The focus of a microscope objective is set by where its spring-loaded lens barrel comes to rest. This part is that rest, and it must be adjustable on a test microscope. Heights are taken from the front face of the body.

- Body: internal thread 17.5 x 0.5, 2.5 mm deep, with a 1 mm relief of 17.7 mm behind it.
- Barrel: a 15 mm neck passes through; the shoulder behind it, up to 16.6 mm across, rests 2.5 mm below the datum, pushed forward with about 3 N.
- Adjustment: 0.2 mm each way, settable to 0.01 mm, worked from the front and then locked.
- Free room ahead: 1 mm at full thread diameter.
- The barrel must not tilt as it lands.
- Dry interior, 5 to 40 C. 20,000 pieces a year.

A threaded ring gives the adjustment directly: at 0.5 mm pitch, 0.01 mm of focus is 7.2 degrees of turn, which a hand key can set.

The ring is turned from brass C360. Its rear face and thread are cut in one chucking, so the face is square to the thread and the barrel lands on it all round, over 24 mm². The 15.2 mm bore clears the neck by 0.1 mm, and its rear edge is chamfered 0.2 mm.

At 3 mm long, the ring fills the 2.5 mm thread and stands 0.5 mm proud. Screwed in by 0.2 mm it is still proud, and its rear end moves into the relief. Two slots across the front, 1.5 mm wide and 1 mm deep, take the key; the locking lacquer goes into them afterwards. Both ends of the thread have a 0.4 mm lead-in.

The model, in build123d:

```python
"""Stop ring. The barrel's shoulder rests on it; screwing it in or out sets the parfocal length.

The rear face, on which the barrel lands, is at z = 0 and the slotted front at z = 3.
At the middle of the adjustment the front face of the body is at z = 2.5.
"""

import math
from build123d import *

BARREL_D = 24
EDGE = 0.2  # broken edges
CLEAR = 0.2  # on the diameter, between faces that must not locate
LEAD_IN = 0.4
STOP_THREAD = 17.5
STOP_L = 3
INNER_NECK_D = 15
KEY_W = 1.5
KEY_DEPTH = 1
STOP_BORE = INNER_NECK_D + CLEAR
ON_BASE = (Align.CENTER, Align.CENTER, Align.MIN)


def bore(d, start, end):
    with Locations((0, 0, start)):
        Cylinder(d / 2, end - start, align=ON_BASE, mode=Mode.SUBTRACT)


def key_slots(face_at):
    with Locations((0, 0, face_at)):
        Box(BARREL_D, KEY_W, 2 * KEY_DEPTH, mode=Mode.SUBTRACT)


def rims(piece, *corners):
    """The round edges at these (diameter, height) corners."""
    return [edge for edge in piece.edges().filter_by(GeomType.CIRCLE)
            if any(math.dist((2 * edge.radius, edge.arc_center.Z), corner) < 1e-3 for corner in corners)]


def tube(outer, inner, length):
    with BuildPart() as ring:
        Cylinder(outer / 2, length, align=ON_BASE)
        bore(inner, 0, length)
    return ring.part


with BuildPart() as ring:
    add(tube(STOP_THREAD, STOP_BORE, STOP_L))
    chamfer(rims(ring, (STOP_THREAD, 0), (STOP_THREAD, STOP_L)), LEAD_IN)
    chamfer(rims(ring, (STOP_BORE, 0)), EDGE)
    key_slots(STOP_L)

result = ring.part
```
